On top of the bearing column of a turbomolecular pump sits a cover that retains the floating bearing sleeve and lets purge nitrogen out along the shaft. The column's top face, the datum, is 68 mm outside and 50 mm inside, with four M4 threads on a 58 mm circle and, midway between two opposite pairs of them, two 5 mm gas bores on the same circle; the sleeve, 47.4 mm across with a 36 mm opening, ends 0.2 mm below this face and strikes the cover with up to 3.3 kN if inrushing air lifts the rotor. The 22 mm shaft turns at 36,000 rpm through the middle and can shift 0.3 mm sideways, its 43 mm head turns from 6.6 mm above the datum, and the yearly need is 400.

This is a disc turned from 6061-T6, 68 mm across to match the column. At 5 mm thick it stays 1.6 mm below the shaft's head. The four screws share the 3.3 kN, about 830 N each, and their heads stand outside the 43 mm head.

The hole is 23.6 mm, which leaves 0.8 mm round the shaft, or 0.5 mm when the sleeve has shifted fully. That ring has an area of 57 mm², more than the 39 mm² of the two gas bores, so it does not throttle the purge.

Four round pockets, 22 mm across and 2.5 mm deep, are milled in the underside between the screws. Two of them lead the gas from the bores to the shaft. They stop 2 mm short of the rim, so the gas has to leave along the shaft. The lands between the pockets, at least 7.7 mm wide, keep the full thickness and stop the sleeve.

The model, in FreeCAD:

```python
"""Column cap, in its place in the pump: z = 0 is the floor the pump stands on, and the column's top face is at z = 250.4."""

import FreeCAD as App
import Part
from FreeCAD import Vector
from math import cos, radians, sin

CLEAR = {3: 3.4, 4: 4.5, 5: 5.5, 6: 6.6, 8: 9}
BREAK = 0.3
BEARING_H = 10
BEARING_Z = (122, 240)
UPPER_TOP = BEARING_Z[1] + BEARING_H
COLLAR_R = 11
END_PLAY = 0.2  # from the lower bearing to the sleeve's shoulder, and from sleeve to cap: a lifted rotor stops after twice this
SLEEVE_TOP = UPPER_TOP + END_PLAY
COLUMN_R = 34
COLUMN_TOP = SLEEVE_TOP + END_PLAY
CAP_T = 5


def circle_of(r, n, start=0):
    return [(r * cos(radians(start + 360 * k / n)), r * sin(radians(start + 360 * k / n))) for k in range(n)]


CAP_HOLES = [Part.makeCylinder(CLEAR[4] / 2, CAP_T, Vector(x, y, COLUMN_TOP)) for x, y in circle_of(29, 4)]
CAP_POCKETS = [Part.makeCylinder(22 / 2, 2.5, Vector(x, y, COLUMN_TOP)) for x, y in circle_of(21, 4, 45)]  # two of them lead the purge gas to the shaft


def eased(inside, outside, bottom, top):
    """The profile with its square outside corners broken."""
    return [
        (inside + BREAK, bottom),
        (outside - BREAK, bottom),
        (outside, bottom + BREAK),
        (outside, top - BREAK),
        (outside - BREAK, top),
        (inside + BREAK, top),
        (inside, top - BREAK),
        (inside, bottom + BREAK),
    ]


def turned(profile, holes):
    points = [Vector(r, 0, z) for r, z in profile]
    section = Part.Face(Part.makePolygon(points + points[:1]))
    piece = section.revolve(Vector(0, 0, 0), Vector(0, 0, 1), 360)
    return piece.cut(holes).removeSplitter()


CAP_PROFILE = eased(COLLAR_R + 0.8, COLUMN_R, COLUMN_TOP, COLUMN_TOP + CAP_T)

result = turned(CAP_PROFILE, CAP_HOLES + CAP_POCKETS)
Part.show(result)
```
